- The grip by which a photographer sets the brake of a tilt head, with wet or gloved fingers: up to 4 N m.
- It is fixed for good on a brass core. Datum: the core's bearing face, outward positive. The core has a 20 mm flange 2 mm thick, then a knurled 13 mm body up to 13 mm, with a groove 11.5 mm in diameter from 3.5 to 5.5 mm.
- Behind the datum lies a 21 mm thrust bearing down to −5.75 mm, then a 20 mm sleeve, then the head's ear at −10 mm. Dust must be kept off the bearing at every setting.
- In use the knob moves outward by 1.1 mm.
- A 12 mm washer and an M4 screw, whose head ends at 19.1 mm, stand in the middle. A hex key must reach them, past a thin cap that closes the front.
- Low weight matters. 1,500 a year.

Fixing a grip to a knurled core for good, with a shape the hand likes, calls for moulding over it. PA6-GF30 is stiff enough for 4 N m. At 42 mm across, the fingers need only 4 / 0.042 = 95 N on each side.

Three groups of five flutes, 0.8 mm deep, give wet fingers a hold. The plain lands between them leave room for the gate.

A skirt reaches back to −8.5 mm, 1.5 mm short of the ear. It overlaps the sleeve by 2.75 mm when locked and still 1.65 mm when open. Its bore starts at 21.4 mm, just clear of the bearing.

The front is cored down to 4 mm from the datum between six ribs, 1.4 mm thick at the front, which saves weight and avoids thick plastic that would sink. The middle stays open for washer, screw and key. A step 1 mm deep seats the cap. Walls have 1 degree of draft both ways from a parting line at 5.5 mm.

The part in FreeCAD (millimetres):

```python
"""Tilt knob."""

import FreeCAD as App
import Part
from FreeCAD import Vector
from math import asin, cos, pi, radians, sin, sqrt, tan

DRAFT = 1
CORE_D = 13
CORE_L = 13
FLANGE_D = 20
FLANGE_T = 2
CORE_GROOVE_Z = 3.5
CORE_GROOVE_W = 2
CORE_GROOVE_D = 11.5
KNOB_R, KNOB_NECK, KNOB_CONE, KNOB_PARTING, KNOB_L, KNOB_EDGE = 21, 0.5, 2, 5.5, 24, 3
FLUTE_R, FLUTE_DEPTH, FLUTE_STEP, FLUTES, FLUTE_GROUPS = 2.2, 0.8, 18, 5, 3
KNOB_BORE_R = 17.2
KNOB_BOSS_R = 9
KNOB_FLOOR = 4
RIB_W = 1.4
RIBS = 6
CAP_T = 1
SKIRT_R, SKIRT_BORE_R, SKIRT_L = 12, 10.7, 8.5  # dust cover over the bearing and the end of the sleeve

ORIGIN = Vector(0, 0, 0)
AXIS = Vector(0, 0, 1)


def ring(outer, bore, length, z):
    base = Vector(0, 0, z)
    return Part.makeCylinder(outer / 2, length, base).cut(Part.makeCylinder(bore / 2, length, base))


def make_knob_core():
    flange = Part.makeCylinder(FLANGE_D / 2, FLANGE_T)
    core = Part.makeCylinder(CORE_D / 2, CORE_L)  # knurled
    return flange.fuse(core).cut(ring(CORE_D, CORE_GROOVE_D, CORE_GROOVE_W, CORE_GROOVE_Z))


def arc(a, b, c):
    return Part.Arc(a, b, c).toShape()


def line(a, b):
    return Part.LineSegment(a, b).toShape()


def cell_wire(inset, z):
    """One cell between two ribs, centred on +x, with its walls moved in by inset."""
    outer, inner = KNOB_BORE_R - 0.2 - inset, KNOB_BOSS_R + inset
    fillet = 1.5 - inset
    to_rib = Vector(-sin(pi / RIBS), cos(pi / RIBS), 0)

    def corner(r, side):
        """Three points of a rounded corner, from the arc of radius r to the wall."""
        centre_r = r - side * fillet
        angle = pi / RIBS - asin((RIB_W / 2 + inset + fillet) / centre_r)
        radial = Vector(cos(angle), sin(angle), 0)
        centre = radial * centre_r + Vector(0, 0, z)
        to_arc = radial * side
        middle = (to_arc + to_rib).normalize()
        return [centre + d * fillet for d in (to_arc, middle, to_rib)]

    def mirrored(points):
        return [Vector(p.x, -p.y, p.z) for p in points]

    a1, a2, a3 = corner(outer, 1)
    b1, b2, b3 = corner(inner, -1)
    c1, c2, c3 = mirrored([b1, b2, b3])
    d1, d2, d3 = mirrored([a1, a2, a3])
    return Part.Wire([
        arc(d1, Vector(outer, 0, z), a1),
        arc(a1, a2, a3),
        line(a3, b3),
        arc(b3, b2, b1),
        arc(b1, Vector(inner, 0, z), c1),
        arc(c1, c2, c3),
        line(c3, d3),
        arc(d3, d2, d1),
    ])


slope = tan(radians(DRAFT))
points = [Vector(x, 0, z) for x, z in [
    (KNOB_R, KNOB_PARTING), (KNOB_R - slope * (KNOB_L - KNOB_PARTING), KNOB_L), (KNOB_BORE_R, KNOB_L), (KNOB_BORE_R, KNOB_L - CAP_T),
    (CORE_D / 2 + slope * (KNOB_L - CORE_L), KNOB_L - CAP_T), (CORE_D / 2, CORE_L), (0, CORE_L), (0, 0), (SKIRT_BORE_R, 0),
    (SKIRT_BORE_R + slope * SKIRT_L, -SKIRT_L), (SKIRT_R - slope * SKIRT_L, -SKIRT_L), (SKIRT_R, KNOB_NECK), (KNOB_R - KNOB_EDGE, KNOB_CONE),
]]
chord = points[0] - points[-1]
sag = 4 - sqrt(4 ** 2 - (chord.Length / 2) ** 2)
bulge = (points[0] + points[-1]) * 0.5 + Vector(chord.z, 0, -chord.x).normalize() * sag
profile = Part.Wire(Part.makePolygon(points).Edges + [arc(points[-1], bulge, points[0])])
knob = Part.Face(profile).revolve(ORIGIN, AXIS, 360)
top_edges = [e for e in knob.Edges if abs(e.CenterOfMass.z - KNOB_L) < 1e-4]
knob = knob.makeFillet(KNOB_EDGE, [max(top_edges, key=lambda e: e.Length)])

# each flute widens both ways from the parting line
flute_x = KNOB_R + FLUTE_R - FLUTE_DEPTH
flute_up = Part.makeCone(FLUTE_R, FLUTE_R + slope * KNOB_L, KNOB_L, Vector(flute_x, 0, KNOB_PARTING))
flute_down = Part.makeCone(FLUTE_R + slope * KNOB_PARTING, FLUTE_R, KNOB_PARTING, Vector(flute_x, 0, 0))
flute = flute_up.fuse(flute_down)
for group in range(FLUTE_GROUPS):
    for i in range(FLUTES):
        angle = group * 360 / FLUTE_GROUPS + FLUTE_STEP / 2 + i * FLUTE_STEP
        knob = knob.cut(flute.rotated(ORIGIN, AXIS, angle))

# cored between ribs
cell_depth = KNOB_L - CAP_T - KNOB_FLOOR
cell = Part.makeLoft([cell_wire(0, KNOB_L - CAP_T), cell_wire(slope * cell_depth, KNOB_FLOOR)], True, True)
cell = cell.makeFillet(0.8, [e for e in cell.Edges if abs(e.CenterOfMass.z - KNOB_FLOOR) < 1e-4])
for i in range(RIBS):
    knob = knob.cut(cell.rotated(ORIGIN, AXIS, (i + 0.5) * 360 / RIBS))

result = knob.cut(make_knob_core()).removeSplitter()
Part.show(result)
```
